- What it does: carries a 75 g toy car that is pushed by air. The wheels aren't driven, and the car should drift, so they must roll easily and slide sideways on hard floors.
- Axle: a fixed steel pin, 1.5 mm in diameter, 4.5 mm above the floor.
- Fork: plastic cheeks 3.5 to 3.7 mm apart beside the axle, closing to 3.4 mm at the height of the wheel's top. Between the cheeks, nothing above the axle comes within 5.6 mm of its middle.
- Load: about 0.3 N when rolling. A hard landing is estimated at 45 N.
- Speed: up to 3 m/s, or 6,400 rpm.
- Surroundings: indoor dust and hair, with no lubrication.
- Three to a car, 300,000 a year.

Running dry on steel, and sliding on purpose, both point to acetal: it is slippery, hard and wears slowly. A rubber tread would grip and stop the drift. It is injection moulded in one piece.

The axle height makes the wheel 9 mm across. The 1.7 mm bore leaves 0.2 mm on the pin, so dust doesn't bind it. In a hard landing the bore sees 45 N / (1.5 x 3.3 mm) = 9 MPa, well within what acetal bears.

The hub is 3.3 mm wide and the tread 2.8 mm. In normal running it is therefore the small hub face, 3.4 mm across, that touches the cheeks, and it rubs at a short radius. A web 1.1 mm thick joins the hub to a rim of the same thickness, which keeps the sections even for moulding. The mould parts in the middle plane, and the tread falls 0.03 mm to each side for release. Its edges are rounded to slide over joints in the floor.

The model, in build123d:

```python
"""Wheel. The axle runs along z, and the origin is the wheel's middle, 4.5 mm above the floor in the car."""

from build123d import *

ROOT_ROUND = 0.4
WHEEL_D = 9
WHEEL_W = 2.8
WHEEL_BORE = 1.7
WHEEL_HUB_D, WHEEL_HUB_W, WHEEL_RIM, WHEEL_WEB = 3.4, 3.3, 1.1, 1.1


def rounded_outline(corners):
    """A face through corners (x, y, radius)."""
    with BuildSketch(mode=Mode.PRIVATE) as outline:
        Polygon(*[c[:2] for c in corners], align=None)
        for x, y, radius in corners:
            if radius:
                fillet(outline.vertices().sort_by_distance((x, y, 0))[0], radius)
    return outline.sketch.face()


hub, tread, web, rim = WHEEL_HUB_W / 2, WHEEL_W / 2, WHEEL_WEB / 2, WHEEL_D / 2
with BuildPart() as wheel:
    with BuildSketch(Plane.XZ):
        face = [(WHEEL_BORE / 2, hub - 0.1, 0), (WHEEL_BORE / 2 + 0.1, hub, 0), (WHEEL_HUB_D / 2, hub, 0), (WHEEL_HUB_D / 2 + 0.2, web, ROOT_ROUND),
                (rim - WHEEL_RIM - 0.2, web, ROOT_ROUND), (rim - WHEEL_RIM, tread, 0), (rim - 0.03, tread, 0.5)]
        add(rounded_outline([*face, (rim, 0, 0), *[(r, -z, c) for r, z, c in reversed(face)]]))
    revolve(axis=Axis.Z)

result = wheel.part
```
